- Carries one rotor motor of a quadcopter; 20,000 a year.
- Datum (mm): ground z 0, midway between the motors; nose toward −y, this arm toward −x.
- Motor: seat at −171.5/170.8/178, axis vertical. Spigot 12 across, 1.5 deep; four M2.5 on a 19 circle, 45 degrees off the arm's line; 5 mm lead bush 10.5 toward the root.
- Frame: four M2.5 threads in 6.6 seats at z 101.5: −37/44.9, −37/68.9, −18/28.7, −18/52.7.
- Fuselage mouth: at x −51.4, 49 wide, 26 high, widest at y 69.2, z 99; foam seal in a 0.6 gap.
- Antenna housing: foot 10.6 x 9 at −113.5/123.4/147, sloping 30.5 degrees up outward.
- A separate cap closes the motor pod below; two M2 screws pass up into the motor, 10.2 either side of its axis, square to the arm's line.
- Three motor leads, two lamp wires and a coax run inside.
- Load: 10.3 N upward, 0.25 N m about the motor's axis. Rain.

Thrust acts 157 mm from the fuselage mouth, so the arm carries 10.3 x 0.157 = 1.6 N m there. That calls for a deep, closed section, and the wires need a hollow one.

I mould it in glass-filled nylon round one long core. The hollow is straight and tapers from root to pod, so the core draws out at the root. At mid-arm the walls are about 2 mm thick above and below.

Inside the fuselage the arm runs on as a channel, open below, with a 3.5 mm top under the screw heads. The outer pair of screws holds 10.3 x 153.5 / 19 = 83 N, or 42 N each. The wires leave through the open side.

The motor's seat is a 2.4 mm plate. Its holes, and those for the root screws, are upright while the core slopes, so they are drilled afterwards in one jig. That also sets the motor's place and turn in plan from the root; its lean is that of the moulded seat, on which its base lies flat.

CAD program (FreeCAD, mm):

```python
"""Rear right arm."""

import math
import FreeCAD as App
import Part
from FreeCAD import Vector

SHOULDER_Z = 99  # seam of top and middle shell
POD_TOP_Z = 178  # motor seats
POD_SEAM_Z = 168
POD_R, POD_TOP_R, POD_DEPTH = 17.5, 16, 11
ARM = dict(motor=(171.5, 170.8), seam=52, sweep=0.85, rise=0.635, stub=113.5, upper=(0.55, 0.7, 0.6), lower=(0.45, 0.7, 0.6))
ARM_ROWS = [(52, 24.5, 13.5, 12.4), (62, 22.3, 10.2, 10.3), (81, 20.3, 9.2, 10.5), (110, 17.7, 8.5, 11.1), (139, 15, 7.7, 11.7), (159, 13, 7.2, 12), (169, 13, 4, 12)]
ARM_BORES = [(24, 20.2, 8.6, 8.4), (172, 9.8, 4.1, 8.7)]
POD_HEEL = 25  # how far the pod's cap runs back under the arm
TONGUE_Z, TONGUE_T, SPIGOT, SPIGOT_AFT = 101.5, 3.5, 10, 0.4  # arm roots
TONGUE_ROWS = [(14, 18.8, 99), (36, 20.8, 93), (42, 21.4, 93)]
TONGUE_ROOM = 17  # half the chord between the walls
ARM_SCREWS_X = (37, 18)
ARM_SCREW_SPREAD = 12
STUB_SLOPE = 0.59
STUB_SEAT = (123.4, 147)  # y and z of the stub's seat
MOTOR_PCD, POD_SCREW_V, MOTOR_LEAD_U, POD_PLATE = 19, 10.2, -10.5, 2.4  # four M2.5 on a 19 circle


def smooth(rows, count):
    """count rows along the cubic B-spline that has the given rows of numbers as its control points."""
    degree = min(3, len(rows) - 1)
    spans = len(rows) - degree
    knots = [0] * degree + list(range(spans + 1)) + [spans] * degree
    out = []
    for step in range(count):
        t = spans * step / (count - 1)
        first = min(int(t), spans - 1)
        near = [list(row) for row in rows[first:first + degree + 1]]
        for level in range(1, degree + 1):
            for j in range(degree, level - 1, -1):
                share = (t - knots[j + first]) / (knots[j + first + 1 + degree - level] - knots[j + first])
                near[j] = [a + (b - a) * share for a, b in zip(near[j - 1], near[j])]
        out.append(near[degree])
    return out


def arch(lead, trail, height, form):
    """Half a wing section from lead to trail; it leans in by 2 degrees at both, as draft."""
    crest, ahead, behind = form
    up = Vector(0, 0, height)
    chord = trail - lead
    lean = (trail - lead).normalize() * (abs(height) * 0.035)
    before, after = crest * ahead, (1 - crest) * behind
    knot = before / (before + after)
    poles = [lead, lead + (up + lean) * ahead, lead + chord * (crest - before) + up, lead + chord * (crest + after) + up, trail + (up - lean) * behind, trail]
    curve = Part.BSplineCurve()
    curve.buildFromPolesMultsKnots(poles, [4, 2, 4], [0, knot, 1], False, 3)
    return curve.toShape()


def rounded(corners, inset=0.0, z=0.0):
    """An anticlockwise outline through corners (x, y, radius), set in by inset."""
    points, arcs = [Vector(x, y, z) for x, y, _ in corners], []
    for k, (_, _, radius) in enumerate(corners):
        into = (points[k] - points[k - 1]).normalize()
        out = (points[(k + 1) % len(points)] - points[k]).normalize()
        turn = math.atan2(into.cross(out).z, into.dot(out))
        inward = Vector(0, 0, 1).cross(into + out).normalize()
        tip = points[k] + inward * (inset / math.cos(turn / 2))
        radius = max(radius - inset, 0.3)
        reach = radius * math.tan(turn / 2)
        arcs.append((tip - into * reach, tip + inward * (radius / math.cos(turn / 2) - radius), tip + out * reach))
    edges = []
    for k, arc in enumerate(arcs):
        edges.append(Part.LineSegment(arcs[k - 1][2], arc[0]).toShape())
        edges.append(Part.Arc(*arc).toShape())
    return Part.Wire(edges)


def oblong(width, length, radius):
    return [(sx * width / 2, sy * length / 2, radius) for sx, sy in ((1, -1), (1, 1), (-1, 1), (-1, -1))]


def peg(origin, axis, z0, z1, d, draft):
    """A round core pin from z0 to z1 along an axis; it is d across at z1 and grows toward z0 by its draft."""
    height = abs(z1 - z0)
    return Part.makeCone(d / 2 + height * math.tan(math.radians(draft)), d / 2, height, origin + axis * z0, axis * (z1 - z0))


def arm_axis(x):
    """The middle of an arm's widest line at x."""
    return Vector(x, ARM["motor"][1] + ARM["sweep"] * (x - ARM["motor"][0]), SHOULDER_Z + ARM["rise"] * (x - ARM["seam"]))


def arm_section(x, half, above, below, level_off=False):
    """An arm's section at x. With level_off, its widest line runs level into the pod's seam."""
    middle = arm_axis(x)
    over = middle.z - (POD_SEAM_Z - 0.4)
    drop = math.log1p(math.exp(over)) if level_off else 0
    lead, trail = (middle + Vector(0, side * half, -drop) for side in (-1, 1))
    return Part.Wire([arch(lead, trail, above + drop, ARM["upper"]), arch(lead, trail, drop - below, ARM["lower"])])


def arm_body():
    sections = [arm_section(*row, level_off=True) for row in smooth(ARM_ROWS, 25)]
    return Part.makeLoft(sections, True, False, False, 8).fuse(pod_body())


def arm_bore():
    """The straight, tapered hollow of an arm, which ends inside the pod."""
    bore = Part.makeLoft([arm_section(*row) for row in ARM_BORES], True, True)
    return bore.cut(Part.makeBox(70, 80, 120, Vector(-10, -40, 100)).transformed(pod_frame().toMatrix()))


def arm_frame():
    """x along the arm's hollow, z square to it and upward: the axes of its mould."""
    root, tip = (arm_axis(x) + Vector(0, 0, (above - below) / 2) for x, _, above, below in ARM_BORES)
    x_dir = (tip - root).normalize()
    z_dir = x_dir.cross(pod_frame().Rotation.multVec(Vector(0, 1, 0))).normalize()
    return x_dir, z_dir


def under_arm_seam():
    """All that lies under an arm's widest line and under its pod's seam."""
    knee = ARM["seam"] + (POD_SEAM_Z - SHOULDER_Z) / ARM["rise"]
    profile = [(0, 0), (300, 0), (300, POD_SEAM_Z + 0.2), (knee, POD_SEAM_Z + 0.2), (0, arm_axis(0).z + 0.2), (0, 0)]
    return Part.Face(Part.makePolygon([Vector(x, -300, z) for x, z in profile])).extrude(Vector(0, 600, 0))


def pod_cap_zone():
    profile = [(-POD_HEEL - 1, 130), (40, 130), (40, 180), (-POD_HEEL + 1, 180), (-POD_HEEL - 1, 130)]
    heel = Part.Face(Part.makePolygon([Vector(x, -40, z) for x, z in profile])).extrude(Vector(0, 80, 0))
    return under_arm_seam().common(heel.transformed(pod_frame().toMatrix()))


def pod_body():
    """The motor pod: a cone above its seam and a bowl below."""
    r, floor = POD_R, POD_SEAM_Z - POD_DEPTH
    bowl = Part.BezierCurve()
    bowl.setPoles([Vector(r, 0, POD_SEAM_Z), Vector(r - 0.2, 0, floor + 3.5), Vector(r - 5, 0, floor + 0.3), Vector(6.5, 0, floor)])
    rest = Part.makePolygon([Vector(6.5, 0, floor), Vector(0, 0, floor), Vector(0, 0, POD_TOP_Z), Vector(POD_TOP_R, 0, POD_TOP_Z), Vector(r, 0, POD_SEAM_Z)])
    pod = Part.Face(Part.Wire([bowl.toShape()] + rest.Edges)).revolve(Vector(0, 0, 0), Vector(0, 0, 1), 360)
    turned = App.Placement(Vector(0, 0, 0), App.Rotation(Vector(0, 0, 1), 180))
    return pod.transformed((pod_frame() * turned).toMatrix())


def pod_frame():
    """On the floor under the motor, x outward along the arm."""
    return App.Placement(Vector(*ARM["motor"], 0), App.Rotation(Vector(0, 0, 1), math.degrees(math.atan(ARM["sweep"]))))


def arm_screws():
    """The outer pair, then the inner; the leading screw of each comes first."""
    return [(x, arm_axis(x).y + SPIGOT_AFT + end * ARM_SCREW_SPREAD) for x in ARM_SCREWS_X for end in (-1, 1)]


def stub_seat():
    return App.Placement(Vector(ARM["stub"], *STUB_SEAT), App.Rotation(Vector(0, 1, 0), -math.degrees(math.atan(STUB_SLOPE))))


def stub():
    outlines = [rounded(oblong(12.2, 9, 3.8), inset, z) for z, inset in ((-3, -2.2), (0, 0))]
    return Part.makeLoft(outlines, True, True).transformed(stub_seat().toMatrix())


def stub_hole():
    return peg(stub_seat().Base - Vector(0, 0, 0.7), arm_frame()[1], 3, -6, 6.5, 1)


def pod_pocket():
    rings = [(0, 14, 161), (0, 15.9, POD_SEAM_Z + 0.5), (-1.2, 13.3, POD_TOP_Z - POD_PLATE)]
    pocket = Part.makeLoft([Part.Wire([Part.makeCircle(r, Vector(u, 0, z))]) for u, r, z in rings], True, True)
    return pocket.transformed(pod_frame().toMatrix())


def pod_dimple():
    """The round recess in a pod's outer side."""
    middle = pod_frame().multVec(Vector((POD_R + POD_TOP_R) / 2, 0, (POD_SEAM_Z + POD_TOP_Z) / 2))
    return peg(middle, arm_frame()[0], 4, -0.9, 2.6, 3)


def motor_screws():
    return [(MOTOR_PCD / 2 * math.cos(math.radians(a)), MOTOR_PCD / 2 * math.sin(math.radians(a))) for a in (45, 135, 225, 315)]


def arm_holes():
    """Upright holes drilled in one jig, which sets the motor's place from the root: (point on the top face, diameter, depth)."""
    pod = [((0, 0), 12.1), ((MOTOR_LEAD_U, 0), 5), ((0, POD_SCREW_V), 2.2), ((0, -POD_SCREW_V), 2.2)]
    pod += [(at, 2.7) for at in motor_screws()]
    holes = [(pod_frame().multVec(Vector(*at, POD_TOP_Z)), d, POD_PLATE + 0.4) for at, d in pod]
    holes += [(Vector(*at, TONGUE_Z + TONGUE_T), 2.7, TONGUE_T + 0.4) for at in arm_screws()]
    return holes


def arm_tongue():
    """The channel that carries an arm's depth on to its four screws; the wires leave through it."""
    upright = App.Placement(Vector(0, 0, 0), App.Rotation(Vector(1, 1, 1), 120))  # x to y, y to z, z to x

    def section(x, half, low, high, corner, flare=0.0):
        y = arm_axis(x).y + SPIGOT_AFT
        outline = rounded([(y + half + flare, low, 0.3), (y + half, high, corner), (y - half, high, corner), (y - half - flare, low, 0.3)], 0, x)
        return outline.transformed(upright.toMatrix())

    rows, top = TONGUE_ROWS, TONGUE_Z + TONGUE_T
    end, half, low = rows[-1]
    fade = section(end + 6, half + 0.3, low + 6 * ARM["rise"], TONGUE_Z, 3.5)
    outside = Part.makeLoft([section(*row, top, 3.5) for row in rows] + [fade], True, True)
    room = Part.makeLoft([section(x, TONGUE_ROOM, 86, TONGUE_Z, 1, 0.45) for x in (rows[0][0] - 1, end)], True, True)
    return outside.cut(room)


def arm_moulding():
    seam, half, above, below = ARM_ROWS[0]
    arm = arm_body().fuse(stub())
    # spigot and channel
    spigot = Part.makeLoft([arm_section(x, half - 2.4 - less, above - 2.1 - less, below - 2.2 - less / 2) for x, less in ((seam - SPIGOT, 0.6), (seam + 1, 0))], True, True)
    arm = arm.fuse(spigot.translated(Vector(0, SPIGOT_AFT, 0)))
    arm = arm.fuse(arm_tongue()).removeSplitter()
    arm = arm.cut(pod_cap_zone())
    arm = arm.cut(arm_bore())
    return arm.cut([pod_pocket(), stub_hole(), pod_dimple()])


def left_arm():
    return arm_moulding().cut([Part.makeCylinder(d / 2, depth + 1, at - Vector(0, 0, depth)) for at, d, depth in arm_holes()])


result = left_arm().mirror(Vector(0, 0, 0), Vector(1, 0, 0))
Part.show(result)
```
